Water drips off a cold freezing cylinder in a kiosk and must not reach the electrics below. The catcher lies on a steel shelf, under the two stands that carry the freezer, about 50 kg in all. Measured from the wall in front, on the cylinder's centreline, the stands' uprights are at 20 and 328 mm. Each is 220 mm wide and has a foot that reaches 40 mm toward the other. M6 screws pass through the feet into the shelf at 90 mm to each side, at 45 and 303 mm. A flush drain fitting with an M16 thread goes through at 139 mm on the centreline. The water may carry milk residue. 150 a year are needed.

The screws are the difficulty: four holes through the floor of something that must hold water. I let the feet stand inside the pan and weld them to it all round the screws, so no water gets under the feet to the 7.5 mm holes. The screws themselves still need a sealant, as drops also fall on the feet. A pan slid in between the feet would need no such holes, but would miss what runs down the uprights.

It is a tray of 240 x 344 mm that starts 1 mm behind the wall and takes in both stands. With the screws sealed, rims 20 mm high hold about 1.4 litres round the feet if the drain is blocked. The shelf carries the weight from below, so 1.5 mm sheet is enough.

Stainless 304 resists milk residue and welds to the stands. The blank is laser cut, folded and welded shut at its corners. The seams round the feet come later. Then all seams, the corners' too, are pickled and passivated, as their heat tint would rust under milk residue. The floor is flat and the drain's flange 1 mm high, so a thin film stays until it is wiped.

CAD program (build123d, mm):

```python
"""Condensate pan. Its corners are welded shut, and the stands' feet are welded to it all round their screws.
The origin is the middle of its underside, on the cylinder's centreline and 173 mm behind the wall; y points away from the wall."""

from build123d import *

SHEET = 1.5
FREEZER_X = -60
FREEZER_Y = 633
CYLINDER_L = 296
END_FLANGE = 40
FREEZER_BOLT_X = 90
FRONT_STAND_AT = 28
PAN, PAN_AT, PAN_DRAIN_AT, PAN_DRAIN_D = (240, 344, 20), (FREEZER_X, 814), (FREEZER_X, 780), 16
ON_BASE = (Align.CENTER, Align.CENTER, Align.MIN)


def outline(*corners):
    """A sketch through corners (x, y) or (x, y, radius)."""
    if sum(a[0] * b[1] - b[0] * a[1] for a, b in zip(corners, corners[1:] + corners[:1])) < 0:
        corners = corners[::-1]
    with BuildSketch() as sketch:
        Polygon(*[c[:2] for c in corners], align=None)
        for x, y, r in (c for c in corners if len(c) > 2):
            fillet(sketch.vertices().sort_by_distance((x, y, 0))[0], r)
    return sketch.sketch


def fold(points, t, r=None):
    """The section of a bent sheet: one face runs through the points, and the metal lies to their left."""
    r = r or t
    ways = [(Vector(b) - Vector(a)).normalized() for a, b in zip(points, points[1:])]
    near, far = [], []
    for k, point in enumerate(points):
        before, after = ways[max(k - 1, 0)], ways[min(k, len(ways) - 1)]
        turn = before.cross(after).Z
        across = Vector(point) + Vector(0, 0, 1).cross(before + after) * (t / (1 + before.dot(after)))
        near.append((*point, r + t * (turn > 0)) if abs(turn) > 1e-6 else point)
        far.append((across.X, across.Y, r + t * (turn < 0)) if abs(turn) > 1e-6 else (across.X, across.Y))
    return outline(*near, *far[::-1])


def tray(w, h, depth, t=SHEET):
    """Feature: a face on z = 0 with four flanges folded up."""
    for plane, across, along in ((Plane.XZ, w, h), (Plane.YZ, h, w)):
        extrude(plane * fold([(-across / 2, depth), (-across / 2, 0), (across / 2, 0), (across / 2, depth)], t), along / 2 - 2 * t, both=True)


def rod(d, z0, z1, places=((0, 0, 0),), mode=Mode.ADD):
    """Feature: a cylinder from z0 to z1 at each place."""
    with Locations(*places), Locations((0, 0, min(z0, z1))):
        Cylinder(d / 2, abs(z1 - z0), align=ON_BASE, mode=mode)


def bore(d, z0, z1, places=((0, 0, 0),)):
    rod(d, z0, z1, places, Mode.SUBTRACT)


FREEZER_FEET = [(FREEZER_X + s * FREEZER_BOLT_X, FREEZER_Y + z) for z in (FRONT_STAND_AT + 25, CYLINDER_L + END_FLANGE - 25) for s in (-1, 1)]

with BuildPart() as piece:
    tray(*PAN)
    for points, d in ((FREEZER_FEET, 7.5), ([PAN_DRAIN_AT], PAN_DRAIN_D + 0.5)):
        bore(d, 0, SHEET, [(x - PAN_AT[0], y - PAN_AT[1]) for x, y in points])

result = piece.part
```
